To load a sheet, our router lowers two suction cups, each on an upright air cylinder. Design the arm that carries one cylinder out from the gantry beam.

The arm starts at a steel plate, 132 mm wide and 100 mm high, held by four M8 screws with 13 mm heads, 54 mm to each side of its centre and 35 mm above and below. The cylinder's axis is 457 mm out from the plate's face, and its shoulder sits 42 mm below the plate's centre. Its body is 48 mm across, with a switch that adds 6 mm on one side, and is 338 mm tall. Below the shoulder is an M30 nose, 24 mm long, with a nut 10 mm thick.

The cylinder pushes up on the arm with 633 N when the cup meets the stack; a sheet pulls down with 294 N. 400 arms a year.

The cylinder has to drop in from above and stand on a floor, which suggests a channel open at the top. It is laser cut from 3 mm S235, folded, and welded to the plate.

The channel is 80 mm wide and 90 mm high. Inside, 74 mm leaves room for the body and its switch; outside, the screw heads stay 7.5 mm clear. At the root, 633 N x 457 mm makes 289 N m. With a modulus of 11.5 cm³ at the upper edges, that is 25 MPa.

A 30.5 mm hole takes the nose, and the nut clamps the 3 mm floor. The 24 mm nose is long enough for both.

The arm ends 32 mm past the cylinder's axis. Over the last 70 mm the walls slope down to 15 mm at the tip, since there is little bending there.

The model, in CadQuery:

```python
"""Loader arm. x counts from the middle of the gantry beam, z from the floor: the plate's face is at x = -106, its centre at y = 0, z = 1329, and the arm runs towards -x."""

import cadquery as cq

THICK_SHEET = 3
BEAM_X = 100
LOADER_X = -563
LOADER_W = 80
LOADER_Z = (1284, 1374)
LOADER_TIP = (-595, -525)
LOADER_RAM_NOSE = 30

ARM_FLANGE_T = 6

ARM_ROOT = -BEAM_X - ARM_FLANGE_T

half, (low, top), (tip, heel) = LOADER_W / 2, LOADER_Z, LOADER_TIP

# each bend has an inside radius of one thickness
inside = (
    cq.Workplane("XY")
    .box(ARM_ROOT - tip, LOADER_W - 2 * THICK_SHEET, top - low, centered=(False, True, False))
    .edges("|X and <Z")
    .fillet(THICK_SHEET)
    .translate((tip, 0, low + THICK_SHEET))
)
nose_hole = (
    cq.Workplane("XY", origin=(LOADER_X, 0, low))
    .circle((LOADER_RAM_NOSE + 0.5) / 2)
    .extrude(THICK_SHEET)
)

arm = (
    cq.Workplane("XZ")
    .polyline([(tip, low), (ARM_ROOT, low), (ARM_ROOT, top), (heel, top), (tip, low + 15)])
    .close()
    .extrude(half, both=True)
    .edges("|X and <Z")
    .fillet(2 * THICK_SHEET)
    .cut(inside)
    .cut(nose_hole)
)

result = arm
```
